Background: the cable receptacles of a robot arm sit on a steel plate at the back of its base. The plate comes off for service, and water must not get in behind it.

Dimensions are from the centre line and the base's underside.

- Opening in the casting: 102 mm wide, heights 22 to 176, corners R8
- Plate: 126 mm wide, heights 8 to 191, corners R5
- Six M4 screws at ±57.5 mm, heights 16, 92 and 184. All have Ø5.5 shoulders, which hold the plate 1 mm off the casting
- The plate is earthed by its own wire, so no metal contact is needed through the seal
- IP65, with the joint upright
- 800 a year; should stay in place while the plate is fitted

Since the screws' shoulders set the gap, the seal only has to fill 1 mm with some pressure left. Closed-cell nitrile foam of 1.5 mm does that, squeezed by a third; the screws can't crush it further.

It has the plate's outline and the casting's opening, which makes a frame 12 mm wide at the sides, 14 below and 15 above. The screws pass through the frame, and the narrowest foam beside a hole is 3 mm.

All six holes are 5 mm for 5.5 mm shoulders. The foam grips each screw, which seals round it and also holds the frame up while the plate is offered to the upright face. As the plate has its own earth wire, no hole needs to be opened for a washer.

The frame is cut from sheet in one piece with a steel-rule die.

The model, in CadQuery:

```python
"""Connector gasket."""

import cadquery as cq


def grid(us, vs):
    return [(u, v) for u in us for v in vs]


def oblong(u0, u1, v0, v1, r, thickness):
    """A rectangle with round corners."""
    return (
        cq.Workplane("XY")
        .center((u0 + u1) / 2, (v0 + v1) / 2)
        .rect(u1 - u0, v1 - v0)
        .extrude(thickness)
        .edges("|Z")
        .fillet(r)
    )


FOAM = 1.5
GASKET_HOLE = 5.5 - 0.5
BACK_WINDOW = (-51, 51, 22, 176, 8)
BACK_PLATE = (-63, 63, 8, 191, 5)
BACK_SCREWS = grid((-57.5, 57.5), (16, 92, 184))

opening = oblong(*BACK_WINDOW, FOAM)
screw_holes = cq.Workplane("XY").pushPoints(BACK_SCREWS).circle(GASKET_HOLE / 2).extrude(FOAM)
seal = oblong(*BACK_PLATE, FOAM).cut(screw_holes).cut(opening)

result = seal
```
